A glider's left outer wing panel rises by 5° from the flat centre panel, which leaves a wedge-shaped gap at the joint. Design the rib that closes the outer panel's root and fills this gap.

Along the flat underside the gap is 4 mm. The aerofoil there is 21 mm thick at 66 mm behind the leading edge, and 9.2 mm at the hinge line, 165 mm back. Behind that line the flap and the aileron move, so the rib must end there. The skins are 0.4 mm thick, and the foam core starts 3.1 mm inside the panel.

Three things pass through, given as distance behind the leading edge and height above the underside: a brass joiner socket, 11 mm outside, at (70, 7.8); a 3 mm locating pin at (148, 3.7); and a servo plug, 8 x 3 mm, at (135, 4.5). The joiner carries the wing's bending; the rib locates these parts and takes the knocks of rigging. Sixty a year.

The rib is a wedge with an aerofoil outline, so a flat sheet won't do. I print it in PA12 powder, which needs no tool and stands knocks at rigging better than a bare foam edge.

The outer part has the wing's full outline as far as the hinge line, and fills the gap up to there. It is about 3.8 mm thick at the underside and 2.0 mm at the crest of the section, because the 5° tilt brings the panels closer at the top. A hairline of 0.09 mm is left against the centre panel.

A spigot reaches 3 mm into the panel and stops just short of the foam. It lies 1 mm inside the outer form above and 0.75 mm below, which leaves room for skin and glue.

The openings are 11.1 mm for the socket, 3.1 mm for the pin and 8.2 x 3.2 mm for the plug. They are cut square to the panel's root, so all three follow its slope.

The model, in FreeCAD:

```python
"""Left root rib."""

import math
import FreeCAD as App
import Part
from FreeCAD import Vector

SEAM = 0.09  # left free at each face of the wedge
PLY = 3
TAB_PLAY = 0.1
CHORD, HINGE_Y = 210, 165
WEDGE_ANGLE, WEDGE_APEX = 10, 217  # the rear of the upper side is one plane from tip to tip
WING_THICK, CREST, WEDGE_START, FLAT_START = 21, 66, 135, 26  # aerofoil at the root
SPLIT_NOSE, SPLIT_TAIL = 4, 0.5  # heights of the plane where the skins meet
CENTRE_HALF, PANEL_X, DIHEDRAL = 538, 542, 5
PANEL = [(0, 0), (424, 51), (620, 127)]  # along the outer panel, leading edge
RIB_TOP, RIB_BOTTOM = 1, 0.75  # the spigot lies so far inside the outer form
CORE_REAR = 164
CHANNEL_Y = 135
SPAR_Y = 70
SPAR_Z = 7.8
REAR_SPAR_Y = 148
REAR_SPAR_Z = 3.7
SOCKET_D = 11
PIN_D = 3
PANEL_PLUG = (14, 8, 3)  # three-pin servo plug, 2.54 pitch
PANEL_PLUG_Z = 4.5


def tan(degrees):
    return math.tan(math.radians(degrees))


def between(x=(-2000, 2000), y=(-2000, 2000), z=(-2000, 2000)):
    """A block between the given limits."""
    (x0, x1), (y0, y1), (z0, z1) = sorted(x), sorted(y), sorted(z)
    return Part.makeBox(x1 - x0, y1 - y0, z1 - z0, Vector(x0, y0, z0))


def wedge_top(y):
    return (WEDGE_APEX - y) * tan(WEDGE_ANGLE)


def split_height(y):
    return SPLIT_NOSE + (SPLIT_TAIL - SPLIT_NOSE) * y / CHORD


def foil_poles(nose, top=0, bottom=0):
    """Bezier poles (y, z) of the aerofoil that starts at y = nose: up to the crest, on to the wedge, and under the nose. top, bottom: how far inside the skin."""
    s, y0, z0 = (WEDGE_APEX - nose) / WEDGE_APEX, nose + max(top, bottom), split_height(nose)
    crest, wedge, lead = (nose + CREST * s, WING_THICK * s - top), nose + WEDGE_START * s, nose + (WEDGE_START - 23) * s
    return ([(y0, z0), (y0 + 0.7 * s, 13 * s - 0.6 * top), (nose + 32 * s, crest[1]), crest],
            [crest, (crest[0] + 26 * s, crest[1]), (lead, wedge_top(lead) - top), (wedge, wedge_top(wedge) - top)],
            [(y0, z0), (y0 + 0.25 * s, 1.2 * s + 0.6 * bottom), (nose + 8 * s, bottom), (nose + FLAT_START * s, bottom)])


def bezier(poles):
    curve = Part.BezierCurve()
    curve.setPoles(poles)
    return curve.toShape()


def foil(x, nose, top=0, bottom=0, rear=CHORD):
    """The aerofoil's outline at x."""
    poles = [[Vector(x, *p) for p in curve] for curve in foil_poles(nose, top, bottom)]
    aft = Part.makePolygon([poles[1][-1], Vector(x, rear, wedge_top(rear) - top), Vector(x, rear, bottom), poles[2][-1]])
    return Part.Wire([bezier(poles[0]), bezier(poles[1]), *aft.Edges, bezier(poles[2])])


def panel_nose(x):
    (x0, y0), (x1, y1) = PANEL[:2] if x < PANEL[1][0] else PANEL[1:]
    return y0 + (y1 - y0) * (x - x0) / (x1 - x0)


def wing_form(x0, x1, top=0, bottom=0, rear=CHORD):
    """A stretch of the left outer panel."""
    return Part.makeLoft([foil(x, panel_nose(x), top, bottom, rear) for x in (x0, x1)], True, True)


face = App.Placement(Vector(PANEL_X, 0, 0), App.Rotation(Vector(0, 1, 0), -DIHEDRAL))
wedge = Part.Face(foil(-SEAM, 0, rear=HINGE_Y)).extrude(Vector(-8, 0, 0))
wedge = wedge.common(between(x=(CENTRE_HALF + SEAM, 600)).transformed(face.inverse().toMatrix()))
rib = wedge.fuse(wing_form(-SEAM, PLY, RIB_TOP, RIB_BOTTOM, CORE_REAR))

socket = Part.makeCylinder(SOCKET_D / 2 + TAB_PLAY / 2, 20, Vector(-10, SPAR_Y, SPAR_Z), Vector(1, 0, 0))
pin = Part.makeCylinder(PIN_D / 2 + TAB_PLAY / 2, 20, Vector(-10, REAR_SPAR_Y, REAR_SPAR_Z), Vector(1, 0, 0))
plug_y, plug_z = PANEL_PLUG[1] + 2 * TAB_PLAY, PANEL_PLUG[2] + 2 * TAB_PLAY
plug = Part.makeBox(20, plug_y, plug_z, Vector(-10, CHANNEL_Y - plug_y / 2, PANEL_PLUG_Z - plug_z / 2))

result = rib.cut([socket, pin, plug])
Part.show(result)
```
